- The owner lifts a robot vacuum's dirt bin by this part: 0.87 kg full, and three times that when snatched, 26 N.
- It folds flat under the robot's lid and stands upright for the hand. Distances below run from its pivot axis.
- Pivots: two 2 mm steel pins in lugs on the bin's cover. The lugs' inner faces are 44.2 mm either side of the middle, and the pins reach in to 39.2.
- Cover: its top is 2.45 mm below the axis. Folded, the part lies on a rest 39 to 41 mm aft whose top is 2.2 mm below the axis.
- Upright, it leans on stops 2.2 mm ahead of the axis.
- Lid: 5.5 mm above the axis when shut; free length aft, 60 mm.
- Three fingers of an adult hand should fit.
- Yearly need: 60,000.

Folded height is scarce and width is not, so the handle is a flat half ring: 4.4 mm thick, 8 mm wide, with radii of 36 and 44 mm. The opening is 72 mm across at the pivots and still 62 halfway up, enough for three fingers. At 4.4 mm it just meets the rest when folded and the stops when upright.

Lifting at the crown bends the ring in its stiff direction. With 26 N the moment there is 13 N x 40 mm = 520 N mm, and the section's modulus is 4.4 x 8² / 6 = 47 mm³. That gives 11 MPa, which suits moulded ABS.

The ends are rounded about the pivot so that they turn clear of the cover. Each has a blind hole 5.5 mm deep and 2.3 mm wide at its mouth, an easy turning fit on the pin. Two side pins in the mould core them. The section's corners have 1 mm radii for the hand, and the mould parts in the ring's middle plane.

The part in OpenSCAD (millimetres):

```openscad
// Bin handle.

$fn = 96;

SIDES = [1, -1];  // left, right
DRAFT = 0.6;
HANDLE_RADII = [36, 44];
HANDLE_THICK = 4.4;
HANDLE_ROUNDING = 1;
eps = 0.01;

inner = HANDLE_RADII[0];
outer = HANDLE_RADII[1];

// How far a drafted wall leans over that height.
function lean(height) = height * tan(DRAFT);

// A cored hole, d across at its mouth at z0 and narrowing down to z1.
module peg(z0, z1, d) {
    height = z0 - z1;
    translate([0, 0, z1])
        cylinder(h = height + eps, r1 = d / 2 - lean(height), r2 = d / 2 + lean(eps));
}

module rod(z0, z1, d) {
    translate([0, 0, z0])
        cylinder(h = z1 - z0, d = d);
}

module bow() {
    rotate_extrude(angle = 180, $fn = 360)
        translate([(inner + outer) / 2, 0])
            offset(r = HANDLE_ROUNDING, $fn = 96)
                square([outer - inner - 2 * HANDLE_ROUNDING,
                        HANDLE_THICK - 2 * HANDLE_ROUNDING], center = true);
}

difference() {
    union() {
        bow();
        for (s = SIDES)
            rotate([0, s * 90, 0])
                rod(inner + 1, outer, HANDLE_THICK - 0.02);
    }
    for (s = SIDES)
        rotate([0, s * 90, 0])
            peg(outer, outer - 5.5, 2.3);
}
```
